This part of a plasma gun holds the motor's stator, aligns the two bearing carriers and bolts to the gun's foot; 500 a year, next to a front cap that may reach 90 °C. From its rear face, with angles anticlockwise from the right as seen from the nozzle, the stator (70 mm across, coil ends 66) ends at 43 mm; the carriers, 90 mm across and 61 mm apart, have 3 mm spigots of 70 mm at the rear and 67.95 mm in front, and M3 screws on a 42 mm radius at 67.5° and every 90° on; two thin leads pass the stator at 310°; and a 6 mm pin must reach the spindle at 52 mm, 0°. The foot's saddle, of 45 mm radius, has M5 screws at 8 and 52 mm, 270°, and a 200 N knock on the nozzle pulls the front one with 200 x 229.5 / 59 = 780 N.

Both bearings take their alignment from this housing, so its two bores must share one axis. I turn it from 6061 and cut both in one chucking. Aluminium also leads the stator's heat to the outside.

The rear bore, 70.05 mm, takes spigot and stator. At 43 mm it steps down to 68 mm: a 1 mm shoulder that stops the stator, while the coil ends still pass with 1 mm to spare. An undercut before the shoulder lets the stator seat squarely. It has 0.05 mm of play in the bore, so it is glued in, which keeps it from turning or backing out.

With 90 mm outside, the wall is 10 mm at the rear and 11 mm in front. That leaves room for M3 threads 10 mm deep in both ends, and for 11 / 5 = 2.2 diameters of M5 thread at the loaded front screw.

A groove 10 mm wide, broached through the bore to 38.5 mm from the axis, takes the leads past the stator and leaves at least 6 mm of wall. A 6.2 mm cross hole admits the lock pin. Outside it is anodised; seats and threads stay bare for the earth bond.

The model, in build123d:

```python
"""Motor housing."""

import math
from build123d import *

CORNER_R = 0.6
GUN_R, EDGE = 45, 0.4
UNDERCUT_W = 2
UNDERCUT_D = 0.3
S_MOTOR = 77
S_CAP = 138
TIE_R = 42
TIE_ANGLE = 67.5
FIT = 0.05
TIE_TAP = 10
STATOR_D = 70
STATOR_SHOULDER = 68
S_STATOR = 120
S_LOCK = 129
LOCK_HOLE = 6.2
LEAD_GROOVE = (10, 38.5)
LEAD_GROOVE_ANGLE = 310
S_SADDLE = 107
SADDLE_SCREWS = 44
UP = (Align.CENTER, Align.CENTER, Align.MIN)
X = Vector(1, 0, 0)
Y = Vector(0, 1, 0)
CUT, SIDES = Mode.SUBTRACT, (-1, 1)


def outline(points, plane=Plane.XZ, rounded=()):
    with BuildSketch(plane) as sketch:
        with BuildLine():
            Polyline(*points, close=True)
        make_face()
        for point in rounded:
            fillet(sketch.vertices().sort_by_distance(point)[0], CORNER_R)
    return sketch.sketch


def ring(inside, outside, start, end):
    """The section of a tube, to revolve about z."""
    return outline([(inside / 2, start), (outside / 2, start), (outside / 2, end), (inside / 2, end)])


def circle_of(radius, count, start):
    return [(radius * math.cos(a), radius * math.sin(a)) for a in (math.radians(start + 360 * k / count) for k in range(count))]


def stand(origin, z_dir, x_dir=None):
    return Plane(origin, x_dir=x_dir, z_dir=z_dir).location


def drill(points, d, start, end):
    """Holes along z in the piece that is being built."""
    with Locations(*[(x, y, (start + end) / 2) for x, y in points]):
        Cylinder(d / 2, abs(end - start), mode=CUT)


def turned(*points):
    """Revolves a section, given as diameter and z, into the piece that is being built. Its square outside corners are broken."""
    with BuildSketch() as section:
        add(outline([(d / 2, z) for d, z in points], Plane.XY))
        face, square = section.face(), []
        for vertex in section.vertices():
            at = Vector(vertex)
            a, b = (edge.center() - at for edge in section.edges() if edge.distance_to(vertex) < 1e-6)
            if at.X > 0 and abs(a.dot(b)) < 1e-6 and min(a.length, b.length) > EDGE and face.is_inside(at + (a.normalized() + b.normalized()) * FIT):
                square.append(vertex)
        chamfer(square, EDGE)
    revolve(Plane.XZ * section.sketch, Axis.Z)


def groove(root, mouth, start, width):
    """From one diameter to the other, in the piece that is being built."""
    revolve(ring(*sorted((root, mouth)), *sorted((start, start + width))), Axis.Z, mode=CUT)


def stepped(start, *steps):
    """The corners of a row of diameters, each given with its far end."""
    return [(d, z) for (d, end), begin in zip(steps, [start] + [end for _, end in steps]) for z in (begin, end)]


TIES = circle_of(TIE_R, 4, TIE_ANGLE)
GUN_D = 2 * GUN_R
SADDLE_HOLES = [(0, s * SADDLE_SCREWS / 2) for s in SIDES]

length = S_CAP - S_MOTOR
with BuildPart() as housing:
    turned((GUN_D, length), (GUN_D, 0), *stepped(0, (STATOR_D + FIT, S_STATOR - S_MOTOR), (STATOR_SHOULDER, length)))
    groove(STATOR_D + 2 * UNDERCUT_D, STATOR_D, S_STATOR - S_MOTOR, -UNDERCUT_W)
    drill(TIES, 3, 0, TIE_TAP)
    drill(TIES, 3, length - TIE_TAP, length)
    with Locations(Rot(0, 0, LEAD_GROOVE_ANGLE)):  # for the two thin leads
        Box(*LEAD_GROOVE[::-1], length, align=(Align.MIN, Align.CENTER, Align.MIN), mode=CUT)
    with Locations(*[stand((0, 0, S_SADDLE - S_MOTOR + y), -Y) for _, y in SADDLE_HOLES]):
        Cylinder(2.5, GUN_D, align=UP, mode=CUT)
    with Locations(stand((0, 0, S_LOCK - S_MOTOR), X)):  # for the lock pin
        Cylinder(LOCK_HOLE / 2, GUN_D, align=UP, mode=CUT)

result = housing.part
```
